A hand grip spins on a fixed steel pin as the user turns a crank at up to 60 rpm. We need the bearing between pin and grip, one at each end of the grip, four per bike: 80,000 a year.

The pin is 12 mm across. The grip's core is an ABS tube, 19 mm inside, 25 mm outside and 130 mm long. Measured from the crank bar's face, the tube runs from 2.4 to 132.4 mm, and a retaining ring on the pin starts at 134.8 mm. The bearing must also keep the tube from rubbing on the bar and the ring, and must not stand out past the tube's outside.

The hand loads the middle of the grip with up to 200 N. It must run quietly without grease.

Each bush carries half the hand's force, 100 N. Spread over 12 x 10 mm of bore that would be 0.83 MPa, at less than 0.04 m/s. But the bore is tapered, so a new bush bears on the pin only near the flange: on 3 mm of length it is 2.8 MPa. At full force that makes 0.1 MPa m/s, about the limit for dry PA6, but the hand pushes that hard for only part of each turn, and the contact lengthens as the bore wears in. So a plain plastic bearing is enough. I mould it in PA6, which runs dry on steel.

The spigot is 18.6 mm across and 8 mm long, a loose fit in the 19 mm tube that leaves room for glue. Its tip is chamfered to find the hole. The flange is 24 mm across, just inside the tube's outline, and 2 mm thick. With 2.4 mm free at each end of the tube, that leaves 0.4 mm of end play a side, and nylon, not the tube's edge, meets the bar and the ring.

The bore opens from 12.24 mm at the flange to 12.48 mm inside, which is clearance on the pin and draft for the core.

The part in FreeCAD (millimetres):

```python
"""Grip bush; z = 0 is the end of the grip's tube, and z points into the tube."""

import FreeCAD as App
import Part
from FreeCAD import Vector

PIN_D = 12
SLEEVE_D = 25
SLEEVE_WALL = 3

r = SLEEVE_D / 2 - SLEEVE_WALL - 0.22

points = [
    Vector(PIN_D / 2 + 0.12, 0, -2),
    Vector(12, 0, -2),
    Vector(12, 0, 0),
    Vector(r, 0, 0),
    Vector(r, 0, 7.5),
    Vector(r - 0.5, 0, 8),
    Vector(PIN_D / 2 + 0.24, 0, 8),
]
profile = Part.Face(Part.makePolygon(points + [points[0]]))

result = profile.revolve(Vector(0, 0, 0), Vector(0, 0, 1), 360)
Part.show(result)
```
